A four-stage gearbox for a school robot's wheel needs its middle gear, 20,000 a year. The gear turns freely on a 2 mm steel pin; that pin's axis is z, and the gearbox's middle plane is z = 0.
- It is driven 4:1 by a nylon pinion with 9 teeth, module 0.5, 20°, profile shift +0.3, on a parallel axis 11.25 mm away, from z = -3.4 to 0.8.
- It drives, at 1.5:1, a nylon wheel with 27 teeth, module 0.5, shift -0.15, on that same parallel axis, from z = 0.9 to 3.3.
- Shoulders on its own pin stand at z = -1.95 and 3.8.
- A toothed rim turns below z = -2.35 beside it.
- The nearest case wall is 9.85 mm from its axis.
- 825 rpm free, 0.021 N m at stall, grease put in once.

Two meshes on one centre distance need 2 x 11.25 / 0.5 = 45 teeth in each pair, which gives a 36-tooth wheel and an 18-tooth pinion. Moulded as one piece they need no joint to carry the torque. Acetal runs well on steel and against the nylon gears on both sides.

The wheel is 2.1 mm thick, up to z = 0.3, so it stays 0.6 mm below the 27-tooth wheel. The pinion goes on to z = 3.7 and covers that wheel's whole face. Its teeth carry 0.021 / 0.0045 = 4.7 N, or 4.7 / (2.4 x 0.5 x 0.3) = 13 MPa.

Profile shifts of -0.3 and +0.15 cancel those of the mating gears and keep the centres. The wheel's teeth are long, with an addendum of 1.2 modules, so that they still overlap when play in the 2.15 mm bore opens the mesh. Its tips remain 0.4 mm inside the case.

CAD program (FreeCAD, mm):

```python
"""Second gear. Runs loose on the axle pin."""

import math
import FreeCAD as App
import Part
from FreeCAD import Vector

PIN_D = 2
PIN_PLAY = 0.15
LEAD_IN = 0.3
MODULE, PRESSURE_ANGLE, BACKLASH = 0.5, 20, 0.08
FAST_WHEEL = 36
FAST_SHIFT = 0.3
MIDDLE_PINION = 18
SLOW_SHIFT = 0.15
PINION_FORM, WHEEL_FORM = (1, 1.45, 0), (1.2, 1.25, BACKLASH)
SECOND_Z = (-1.8, 0.3, 3.7)


def polar(radius, radians):
    return Vector(radius * math.cos(radians), radius * math.sin(radians), 0)


def lead_in(diameter):
    """Both radii and the depth of the lead-in of a hole of that diameter."""
    return diameter / 2 + LEAD_IN, diameter / 2, LEAD_IN


def involute(radians):
    return math.tan(radians) - radians


def half_tooth_angle(teeth, shift, radius, thinning=0):
    """Half the angle that a spur tooth takes up at that radius."""
    alpha = math.radians(PRESSURE_ANGLE)
    base = MODULE * teeth / 2 * math.cos(alpha)
    thickness = MODULE * (math.pi / 2 + 2 * shift * math.tan(alpha)) - thinning
    return thickness / (MODULE * teeth) + involute(alpha) - involute(math.acos(min(base / radius, 1)))


def spur(teeth, shift, form):
    """Outline of an involute spur gear with a tooth on +x."""
    pitch, (addendum, dedendum, thinning) = MODULE * teeth / 2, form
    root, tip = pitch + MODULE * (shift - dedendum), pitch + MODULE * (shift + addendum)
    start = max(root, pitch * math.cos(math.radians(PRESSURE_ANGLE)))
    flank = [(r, half_tooth_angle(teeth, shift, r, thinning)) for r in (start, (start + tip) / 2, tip)]
    step = 2 * math.pi / teeth
    foot = root if start > root + 0.05 else start
    edges = []
    for k in range(teeth):
        middle = k * step
        rising = [polar(r, middle - a) for r, a in flank]
        falling = [polar(r, middle + a) for r, a in reversed(flank)]
        foot_start = polar(foot, middle - flank[0][1])
        foot_end = polar(foot, middle + flank[0][1])
        next_foot = polar(foot, middle + step - flank[0][1])
        if foot < start:
            edges.append(Part.LineSegment(foot_start, rising[0]).toShape())
        edges.append(Part.Arc(*rising).toShape())
        edges.append(Part.LineSegment(rising[2], falling[0]).toShape())
        edges.append(Part.Arc(*falling).toShape())
        if foot < start:
            edges.append(Part.LineSegment(falling[2], foot_end).toShape())
        edges.append(Part.LineSegment(foot_end, next_foot).toShape())
    return Part.Face(Part.Wire(edges))


wheel_teeth = FAST_WHEEL
wheel_shift = FAST_SHIFT
pinion_teeth = MIDDLE_PINION
levels = SECOND_Z

back, face, end = levels
wheel = spur(wheel_teeth, -wheel_shift, WHEEL_FORM).extrude(Vector(0, 0, face - back))
wheel.translate(Vector(0, 0, back))
pinion = spur(pinion_teeth, SLOW_SHIFT, PINION_FORM).extrude(Vector(0, 0, end - face))
pinion.translate(Vector(0, 0, face))
gear = wheel.fuse(pinion).removeSplitter()
gear = gear.cut(Part.makeCylinder((PIN_D + PIN_PLAY) / 2, end - back, Vector(0, 0, back)))
gear = gear.cut(Part.makeCone(*lead_in(PIN_D + PIN_PLAY), Vector(0, 0, back)))

result = gear
Part.show(result)
```
